The on-off switch of a toy transmitter sits deep under the case's deck. This part brings it to the thumb. Heights are from the circuit board's top; y is the direction of travel, zero at the switch handle's off position.

- Switch: body 5.8 mm wide and 5.5 mm high, from y = -4.75 to 7.75. Its plastic handle is 3 mm square, 9.5 mm high, and moves 3 mm toward +y.
- Deck: inner face at 23.4 mm, outer face at 25.6 mm.
- Window in the deck: 11.6 mm wide, from y = -6.95 to 9.95. It should stay covered from below in both positions.
- Two rails hang under the deck, 13.3 mm apart and 24 mm long.

The thumb pushes about 18 mm above the handle, and the handle must not be bent by it. Annual quantity: 200,000.

A push so far above the handle wants to tip the slider, so the slider is guided at two heights. A flange runs 0.1 mm under the deck, and a narrow shoe runs 0.1 mm above the switch's body. The handle is then pushed and hardly bent.

The shoe is 15.5 mm long: the body's 12.5 mm plus the 3 mm travel. It spans the body's whole length in both positions. The flange is 21 mm long, so it closes the window at both ends of travel, by 0.55 mm at the nearest. At 13 mm wide it slides between the rails.

A 2.95 mm square socket presses on the handle. ABS moulds the whole as one piece, hollow under the button with walls of about 1.3 mm.

The button is 11 × 13 mm and stands 1.6 mm above the deck. Three ridges 0.5 mm high give the thumb grip.

CAD program (CadQuery, mm):

```python
"""Power slider."""

import math
import cadquery as cq

PRESS = 0.05
TX_WALL = 1.6
TX_DECK = 45
SLIDER_W = 11
SLIDER_L = 13
SLIDER_TRAVEL = 3
KEY_TOP = TX_DECK + 2.2
TX_BOARD_Z = 18.4
TX_BOARD_T = 1.6
TX_BOARD_TOP = TX_BOARD_Z + TX_BOARD_T
POWER_SWITCH, HANDLE, HANDLE_TOP = (5.8, 12.5, 5.5), 3, 9.5
SLIDER_PLAY, SHOE_L, SLIDER_FLANGE_W, SLIDER_FLANGE_L = 0.1, 15.5, SLIDER_W + 2, SLIDER_L + 2 * SLIDER_TRAVEL + 2
SLIDER_FLANGE_Z = TX_DECK - TX_WALL - SLIDER_PLAY


def tan(degrees):
    return math.tan(math.radians(degrees))


def rib(length, width, tip, root, draft=0.7):
    """An oblong rib or pocket along z: length by width at its tip, larger toward its root."""
    grow = abs(root - tip) * tan(draft)
    return drafted(cq.Sketch().rect(length + 2 * grow, width + 2 * grow), root, tip, draft)


def drafted(sketch, root, tip, draft):
    """A sketch at height root, drawn up or down to tip, narrowing by draft."""
    solid = cq.Workplane("XY").placeSketch(sketch).extrude(abs(tip - root), taper=draft)
    if tip < root:
        solid = solid.mirror("XY")
    return solid.translate((0, 0, root))


def oblong(length, width, radius):
    return cq.Sketch().rect(length, width).vertices().fillet(radius).reset()


def make_power_slider():
    """It runs between the deck, on its flange, and the top of the switch, on its long shoe, so that the handle in its stem is pushed and hardly bent.
    Here z counts from the back of the case, 20 mm below the circuit board's top."""
    sole = TX_BOARD_TOP + POWER_SWITCH[2] + SLIDER_PLAY
    p = drafted(oblong(SLIDER_W, SLIDER_L, 0.8), SLIDER_FLANGE_Z, KEY_TOP, 2)
    p = p.faces(">Z").edges().chamfer(0.6)
    for y in (-2.4, 0, 2.4):
        p = p.union(rib(SLIDER_W - 3.5, 0.7, KEY_TOP + 0.5, KEY_TOP, 20).translate((0, y, 0)))
    return (
        p.union(drafted(oblong(SLIDER_FLANGE_W, SLIDER_FLANGE_L, 0.8), SLIDER_FLANGE_Z, SLIDER_FLANGE_Z - 1.2, 2))
        .cut(drafted(oblong(SLIDER_W - 2.6, SLIDER_L - 2.6, 0.5), SLIDER_FLANGE_Z - 1.2, KEY_TOP - 1.3, 2))
        .union(rib(HANDLE + 2.2, HANDLE + 2.2, sole, KEY_TOP - 1.2, 0.5))
        .union(rib(1, SHOE_L, sole, SLIDER_FLANGE_Z - 0.5, 0.5))
        .union(rib(1, SLIDER_L - 2, sole, KEY_TOP - 1.2, 0.5))
        .cut(rib(HANDLE - PRESS, HANDLE - PRESS, sole, TX_BOARD_TOP + HANDLE_TOP + 0.2, 0))
        .cut(rib(HANDLE - 0.5, HANDLE - 0.5, KEY_TOP - 2, TX_BOARD_TOP + HANDLE_TOP, 0.5))
    )


result = make_power_slider()
```
